Corner support for the welded bed of a waterjet table with a full water tank. Heights are above the floor.

- Below: a foot plate 150 mm square, its top at 130 mm. The M20 stud of a levelling foot is threaded through it and reaches up to 190 mm inside the leg.
- Above: a 200 mm square side beam, its underside at 730 mm.
- Two 80 mm square ties, centred at 230 mm, meet two adjoining faces.
- A sheet cover is held to the outward face by M6 screws on its centreline at 300 and 650 mm, fitted from outside only.
- Load: 15 kN normally, 30 kN if the bed rocks onto two feet.
- Sideways: 2 kN at the beam when the bridge accelerates; movement there under 0.05 mm.
- 96 a year, in constant spray, painted.

The sideways limit sets the section, and the leg alone misses it. The levelling foot gives like a hinge, and the side tie, 80 × 80 × 5 and 1920 mm long, is too slender to clamp the leg, so without a brace it is mainly the weld to the beam that holds it upright. Over its 600 mm a 150 × 150 × 8 tube then bends 2000 × 600³ / (3 × 210 000 × 1.44×10⁷) = 0.05 mm. The beam, with an 8 mm wall and its legs 2070 mm apart, turns a little too and adds 2000 × 600² × 2070 / (6 × 210 000 × 3.6×10⁷) = 0.03 mm. That makes 0.08 mm against 0.05 mm; the foot's own sideways give moves the whole table alike and is left out. An 80 × 80 × 5 leg would bend 0.52 mm by itself.

A knee brace of 80 × 80 × 5 tube is therefore asked of the bed frame's designer, one to each leg. It points toward the other leg under the same beam; as part of the leg it would call for left and right legs, so it is a piece of its own and the leg's face stays plain for it. Its centreline leaves that face 220 mm above the foot plate, which keeps the brace 23 mm clear of the side tie, and rises at 45° to the beam's underside, 380 mm out. It is 617 mm long over its longer side, and both ends are welded all round.

Even with the weld between leg and beam counted as a hinge, the limit is then met. The brace carries 2000 × 600 / 380 × √2 = 4470 N, and the leg and the beam are bent most where it meets them, by 2000 × 220 and 2000 × 380 N mm. At the beam this gives:

- from the leg, 2000 × 220² × 600 / (3 × 210 000 × 1.44×10⁷) = 0.006 mm;
- from the beam, 2000 × 380² × 2070 / (6 × 210 000 × 3.6×10⁷) = 0.013 mm;
- from the brace, 537 mm long on its centreline and 1440 mm² in section, 4470² × 537 / (210 000 × 1440 × 2000) = 0.018 mm.

That makes 0.04 mm against 0.05 mm. The frame doesn't have this brace yet; until it is welded in, the movement stays at 0.08 mm and the limit is missed.

Compression hardly counts: 30 kN on 4380 mm² is 7 MPa.

Square S235 tube gives flat faces for the ties and fills the foot plate exactly. It is sawn to 600 mm, and both ends are closed by welding, save for the M20 thread in the foot plate, which the foot's stud fills. The 8 mm wall also takes the two M6 threads directly, 1.3 diameters deep, so no nut is needed inside. That leaves two saw cuts and two tapped holes per leg.

CAD program (OpenSCAD, mm):

```openscad
// Bed leg.

$fn = 96;

bed_top = 930;
bed_beam = 200;
bed_leg = 150;
bed_leg_z = 130;
bed_wall = 8;

cover_screws = [300, 650];

eps = 0.01;

module oblong(w, h, r) {
    offset(r = r)
        square([w - 2 * r, h - 2 * r], center = true);
}

// Plain holes along X; at a thread's major diameter they are tapped.
module holes(d, span, at) {
    for (p = at)
        translate([span[0] - eps, p[0], p[1]])
            rotate([0, 90, 0])
                cylinder(d = d, h = span[1] - span[0] + 2 * eps);
}

// EN 10219 hollow section about the Z axis.
module box_tube(w, h, wall, span) {
    translate([0, 0, span[0]])
        linear_extrude(height = span[1] - span[0])
            difference() {
                oblong(w, h, 2 * wall);
                oblong(w - 2 * wall, h - 2 * wall, wall);
            }
}

module leg() {
    difference() {
        box_tube(bed_leg, bed_leg, bed_wall, [bed_leg_z, bed_top - bed_beam]);
        holes(6, [bed_leg / 2 - bed_wall, bed_leg / 2], [for (z = cover_screws) [0, z]]);
    }
}

leg();
```
